A fuel cell in a small aircraft blows 0.06 m³/s of hot, damp air and some purged hydrogen out of its rear end, and this piece must lead it to the holes in the left flank. Measure x from the centre plane (left is negative), y aft and z up from the floor. The cell's end is 100 wide and 140 high with its corners rounded to 10, centred on x = -91, with its underside at z = 479.5 and its rear face at y = 410; it is pushed in from the front and pulled out again for service. Twenty 25 mm holes lie in the flank between y = 432 and 586 and z = 496 and 604; the removable skin's inner surface comes as a CAD file. Fixing is to a frame face at x = -27, with M4 threads behind it at y = 402 and 426, z = 440. A lip behind leans from y = 617 at z = 480 to y = 533 at z = 620. We need 12 a year.

The piece has to turn the air sideways and still let both the cell and the skin come away. A one-piece elbow cut to a curved skin suits sintered PA12: no tool, and a 1.2 mm wall is enough for fan pressure.

The mouth reaches 12 mm over the cell's end with 0.4 mm of play on all four sides, so the cell plugs in without a fastener. Inside, 100.8 × 140.8 mm keeps the air at 0.06 / 0.0142 = 4.2 m/s. The inboard wall runs straight to y = 440 and then slants outward by 20°, which steers the flow to the holes. The outboard side is open and stops 1.5 mm short of the skin, which closes it with a foam strip between. The rear wall leans with the lip and stays just ahead of it.

A 3 mm foot takes the two M4 screws below the duct, and a 3 mm triangular web ties it to the floor.

Bare slits along the skin (about 645 × 0.4 mm) and round the mouth (480 × 0.4 mm), and gaps between square mouth corners and the cell's round ones (4 × 21 mm²), would make about 535 mm² beside the 9,800 mm² of the twenty holes, so some 5% of the air, with its hydrogen, would stay inside the aircraft. So both joints are sealed with soft closed-cell foam, and the mouth's four corners have a radius of 10.4 mm where they reach over the cell, to follow its shape.

The skin's designer is asked for a 3 mm strip, 4 mm wide, glued to the skin along the duct's outboard edge. The edge presses it to 1.5 mm, so it still seals where duct and skin are together 1 mm out. The lip is only 1.4 mm behind the rear wall: there the strip must end 0.5 mm ahead of the lip, or the skin can't close. A 2 mm strip, 8 mm wide, goes round the cell and ends 10 mm ahead of its rear face, so that the mouth's front edge presses 2 mm into it when the cell is pushed home.

The part in build123d (millimetres):

```python
"""Left duct."""

import math
from collections import namedtuple
from functools import cache
from build123d import *

X = Vector(1, 0, 0)
Z = Vector(0, 0, 1)
SIDES = (-1, 1)
PITCH = {3: 0.5, 4: 0.7, 5: 0.8, 6: 1, 8: 1.25}
CLEAR = {3: 3.4, 4: 4.5, 5: 5.5, 6: 6.6, 8: 9}
Bore = namedtuple("Bore", "at way d depth kind blind", defaults=("drill", False))


def sin(degrees):
    return math.sin(math.radians(degrees))


def cos(degrees):
    return math.cos(math.radians(degrees))


def corners(a, b):
    return [(i * a, j * b) for i in SIDES for j in SIDES]


NOSE_Y, WIDEST_Y, SWEEP_Y, TAIL_Y = -620, 50, (175, 620), 850
NOSE_Z, POD_TOP, POD_BOTTOM, POD_HALF = 345, 752, 259, 226
PEAR_NOSE, PEAR_MIDDLE, PEAR_Y = (-0.5, 0.1, 0), (-0.32, 0.3, -0.3), 260  # how the section widens toward the belly
BOOM_DROOP, TAIL_R = 8, 42  # the tail boom's downward slope in degrees, and the skin's half width at its rear end
BOOM = Plane((0, 125, 576), x_dir=-X, z_dir=(0, cos(BOOM_DROOP), -sin(BOOM_DROOP)))  # at its front end
TAIL_Z = BOOM.origin.Z - (TAIL_Y - BOOM.origin.Y) * sin(BOOM_DROOP) / cos(BOOM_DROOP)
SKIN = 1.6
LAP = 14
DECK = Plane((0, 120, POD_TOP), x_dir=X, z_dir=(0, -sin(31), cos(31)))  # the slanted upper rim of the removable skin; the lip behind the duct stands square to it
CONE_SEAM = 300
MAST = 50
FRAME_T = 2
FRAME_X = MAST / 2 + FRAME_T
TRAY_Z = 478
TRAY_T = 1.5
FUEL_CELL_X = 91
FUEL_CELL_Y = 130
FUEL_CELL_R = 10
DUCT_WALL, DUCT_PLAY, DUCT_SOCKET, DUCT_FOOT, DUCT_BOLTS = 1.2, 0.4, 12, 3, [(402, 440), (426, 440)]
DUCT_SEAL = 1.5  # from the outboard edge to the skin, filled by a 3 mm foam strip
UNITS = {"Fuel cell": ((100, 560, 140), [(s * FUEL_CELL_X, FUEL_CELL_Y) for s in SIDES], [(x, y - 180) for x, y in corners(32, 50)]), "Rotor controller": ((56, 120, 36), [(0, -50)], [(0, -48), (0, 48)]), "Autopilot": ((50, 90, 36), [(0, -185)], [(0, -36), (0, 36)]),
         "Battery manager": ((90, 60, 24), [(-92, -215)], [(-36, 0), (36, 0)]), "Radio": ((50, 80, 24), [(-76, -375)], [(0, -30), (0, 30)]), "Contactor": ((52, 40, 52), [(76, -290)], [(-18, 0), (18, 0)]),
         "Fuse block": ((100, 64, 30), [(94, -215)], [(-38, 0), (38, 0)]), "Propeller controller": ((26, 76, 30), [(62, -380), (91, -380)], [(0, -28), (0, 28)])}


def block(x0, x1, y0, y1, z0, z1, mode=Mode.ADD, on=Plane.XY):
    add(room(x0, x1, y0, y1, z0, z1, on), mode=mode)


def room(x0=-1500, x1=1500, y0=-1500, y1=1500, z0=-1500, z1=1500, on=Plane.XY):
    (x0, x1), (y0, y1), (z0, z1) = sorted((x0, x1)), sorted((y0, y1)), sorted((z0, z1))
    return Solid.make_box(x1 - x0, y1 - y0, z1 - z0, Plane(on.from_local_coords((x0, y0, z0)), x_dir=on.x_dir, z_dir=on.z_dir))


def peg(start, way, d, length):
    return Solid.make_cylinder(d / 2, length, Plane(Vector(start), z_dir=Vector(way)))


def drilled_depth(hole):
    """How deep the drill's full diameter goes: on under a blind thread."""
    return hole.depth + (3.5 * PITCH[hole.d] if hole.blind and hole.kind == "tap" else 0)


def drill_size(hole):
    return round(hole.d - PITCH[hole.d], 1) if hole.kind == "tap" else round(hole.d - (0.2 if hole.d <= 13 else 0.5), 1) if hole.kind == "ream" else hole.d


def drill(holes):
    cutters = []
    for hole in holes:
        at, way = Vector(hole.at), Vector(hole.way).normalized()
        tools = [peg(at - way * 2, way, hole.d, hole.depth + (2 if hole.blind else 4))]
        if hole.blind:
            d, deep = drill_size(hole), drilled_depth(hole)
            tools += [peg(at, way, d, deep)] * (deep > hole.depth) + [Solid.make_cone(d / 2, 0, 0.3 * d, Plane(at + way * deep, z_dir=way))]
        cutters.append(tools[0].fuse(*tools[1:]) if tools[1:] else tools[0])
    if cutters:
        add(cutters, mode=Mode.SUBTRACT)


def polygon(points, radius=0, on=Plane.XY):
    with BuildSketch(on) as sketch:
        Polygon(*(points if sum(a[0] * b[1] - b[0] * a[1] for a, b in zip(points, [*points[1:], points[0]])) > 0 else points[::-1]), align=None)
        if radius:
            fillet(sketch.vertices(), radius)
    return sketch.sketch


def ease(v):
    return (1 - math.cos(2.6 * max(v, 0))) / (1 - math.cos(2.6))


def blend(y, start, end):
    """Runs smoothly from 0 at the start to 1 at the end."""
    v = min(max((y - start) / (end - start), 0), 1)
    return v * v * (3 - 2 * v)


def pod_point(s, turn):
    """s runs from 0 at the nose over 1 at the widest section to 2 at the tail; turn from -90 at the belly to 90 on top."""
    y = NOSE_Y + (WIDEST_Y - NOSE_Y) * (1 - cos(90 * s)) if s < 1 else WIDEST_Y + (TAIL_Y - WIDEST_Y) * (s - 1)
    fore, aft = max(WIDEST_Y - y, 0) / (WIDEST_Y - NOSE_Y), max(y - WIDEST_Y, 0) / (TAIL_Y - WIDEST_Y)
    half = POD_HALF * math.sqrt(1 - fore ** 1.9) - (POD_HALF - TAIL_R) * ease(aft ** 1.3)
    top = NOSE_Z + (POD_TOP - NOSE_Z) * math.sqrt(1 - fore ** 1.65) - (POD_TOP - TAIL_Z - TAIL_R) * ease(aft ** 1.8)
    low = NOSE_Z - (NOSE_Z - POD_BOTTOM) * math.sqrt(1 - fore ** 2.2) + (TAIL_Z - TAIL_R - POD_BOTTOM) * blend(y, *SWEEP_Y)
    pear = sum((m + (n - m) * blend(y, PEAR_Y, NOSE_Y)) * sin(turn) ** (k + 1) for k, (n, m) in enumerate(zip(PEAR_NOSE, PEAR_MIDDLE)))
    return Vector(half * cos(turn) * (1 + pear * (1 - ease(aft) ** 2)), y, (top + low) / 2 + (top - low) / 2 * sin(turn))


@cache
def pod(inset=0):
    """The whole pod as one solid, its surface moved inward by inset."""
    stations, sections = [0.02, 0.05, 0.09, 0.14, *(0.2 + 0.8 * k / 11 for k in range(12)), *(1 + k / 12 for k in range(1, 13))], []
    for s in stations:
        points = []
        for turn in (-90 + 180 * k / 16 for k in range(17)):
            out = (pod_point(s + 1e-4, turn) - pod_point(s - 1e-4, turn)).cross(pod_point(s, turn + 0.01) - pod_point(s, turn - 0.01)).normalized()
            points.append(pod_point(s, turn) - out * inset)
        if s in (stations[0], stations[-1]):
            end = points[8].Y if s < 1 else TAIL_Y + inset / 4
            points = [Vector(p.X, end, p.Z) for p in points]
        points[0].X = points[-1].X = 0
        ways = [X * (8 * points[1].X - points[2].X) / 6, X * (points[-3].X - 8 * points[-2].X) / 6]
        right = Edge.make_spline(points, ways, parameters=list(range(17)), scale=False)
        sections.append(Wire([right, right.mirror(Plane.YZ)]))
    return Solid.make_loft(sections)


@cache
def make_right_duct():
    """The fuel cell's fan end plugs into it; it leads the hot, wet air and the purged gas to the outlets in the shell"""
    (w, length, h), floor = UNITS["Fuel cell"][0], TRAY_Z + TRAY_T
    end, (first, z), (last, _) = FUEL_CELL_Y + length / 2, *DUCT_BOLTS

    def elbow(grow, mouth):
        inner, outer = FUEL_CELL_X - w / 2 - grow, FUEL_CELL_X + w / 2 + grow
        plan = [(inner, mouth), (outer, mouth), (outer, end + 4 - grow), (POD_HALF, end + 4 - grow), (POD_HALF, 630), (inner + 70, 630), (inner, end + 30)]
        return Solid.extrude(polygon(plan, on=Plane.XY.offset(floor - grow)).face(), Z * (h + 2 * grow)) & room(y1=CONE_SEAM - LAP - 3 + grow, on=DECK)

    with BuildPart() as duct:
        add(pod(SKIN + DUCT_SEAL) & elbow(DUCT_PLAY + DUCT_WALL, end - DUCT_SOCKET))
        block(FRAME_X, FRAME_X + DUCT_FOOT, first - 7, last + 7, z - 8, floor - 3)
        extrude(polygon([(FRAME_X + 1, z - 6), (FUEL_CELL_X + 30, floor - 4), (FUEL_CELL_X + 30, floor - 1), (FRAME_X + 1, floor - 1)], on=Plane.XZ.offset(-(first + last) / 2)), 1.5, both=True)
        add(elbow(DUCT_PLAY, end), mode=Mode.SUBTRACT)
        mouth = [(FUEL_CELL_X + i * (w / 2 + DUCT_PLAY), floor + h / 2 + j * (h / 2 + DUCT_PLAY)) for i, j in ((-1, -1), (1, -1), (1, 1), (-1, 1))]
        extrude(polygon(mouth, FUEL_CELL_R + DUCT_PLAY, Plane.XZ.offset(DUCT_SOCKET / 2 - end)), DUCT_SOCKET / 2 + 1, both=True, mode=Mode.SUBTRACT)  # round-cornered like the cell
        drill([Bore((FRAME_X + DUCT_FOOT, y, z), -X, CLEAR[4], DUCT_FOOT) for y, z in DUCT_BOLTS])
    return duct.part


shape = make_right_duct()

with BuildPart() as left:
    add(shape)
    mirror(about=Plane.YZ, mode=Mode.REPLACE)

result = left.part
```
